On a truck's steered wheel unit, this part limits the steering and shows four inductive switches where the wheel points. It turns with a ring gear and fits against the gear's flat underside. The gear's tooth tips are at radius 122.5 mm, and a gearbox flange of radius 80 mm lies just below. All positions are from the steering axis, with 0° toward the forks. The switches, 12 mm across, look down from 2 mm above the underside's plane at radius 140, at ±25° and ±64°. Two fixed 25 mm round stops stand at radius 140 and ±127.5°, reaching 10 mm below that plane. Steering works to ±90° and can push with 300 N m. Both inner switches may respond together only within 5° of straight ahead, and at least one switch must respond everywhere; 200 a year.

The switches set the angle. A half angle of 29° covers both inner ones only within 29 − 25 = 4° of straight ahead. The outer one comes on at 64 − 29 = 35°, before the inner one is lost at 54°, and it is still covered at 90°. The same edges meet the round stops at about 93°, since a 12.5 mm radius at 140 takes up another 5°.

At the stop the edge takes 300/0.14 = 2.1 kN. A flat sector of 10 mm S235 gives it a solid edge as deep as the stops reach.

The outer radius of 150 passes beyond the switches' faces, which end at 146. The inner radius of 88 clears the gearbox flange by 8 mm and leaves a broad seat on the gear. Two M8 screws at radius 103, 15° either side of the middle, hold it. It is laser cut and zinc plated, because paint would chip at the stops.

The part in FreeCAD (millimetres):

```python
"""Stop sector."""

import FreeCAD as App
import Part
from FreeCAD import Vector
from math import cos, radians, sin

CLEAR = {3: 3.4, 4: 4.5, 5: 5.5, 6: 6.6, 8: 9, 10: 11}  # clearance holes, ISO 273
SECTOR_HALF = 29
SECTOR_T = 10
SECTOR_RADII = (88, 150)
SECTOR_SCREWS = [(103, -15), (103, 15)]  # radius, angle


def swung(origin, angle, along, across=0):
    """The point that lies along and across a line from origin at this angle."""
    a = radians(angle)
    return Vector(origin[0] + along * cos(a) - across * sin(a), origin[1] + along * sin(a) + across * cos(a), 0)


inner, outer = [
    [swung((0, 0), a, r) for a in (-SECTOR_HALF, 0, SECTOR_HALF)] for r in SECTOR_RADII
]
profile = Part.Wire([
    Part.Arc(*outer).toShape(),
    Part.LineSegment(outer[2], inner[2]).toShape(),
    Part.Arc(*reversed(inner)).toShape(),
    Part.LineSegment(inner[0], outer[0]).toShape(),
])
sector = Part.Face(profile).extrude(Vector(0, 0, -SECTOR_T))

for r, a in SECTOR_SCREWS:
    hole = Part.makeCylinder(CLEAR[8] / 2, SECTOR_T + 2, swung((0, 0), a, r) - Vector(0, 0, SECTOR_T + 1))
    sector = sector.cut(hole)

result = sector
Part.show(result)
```
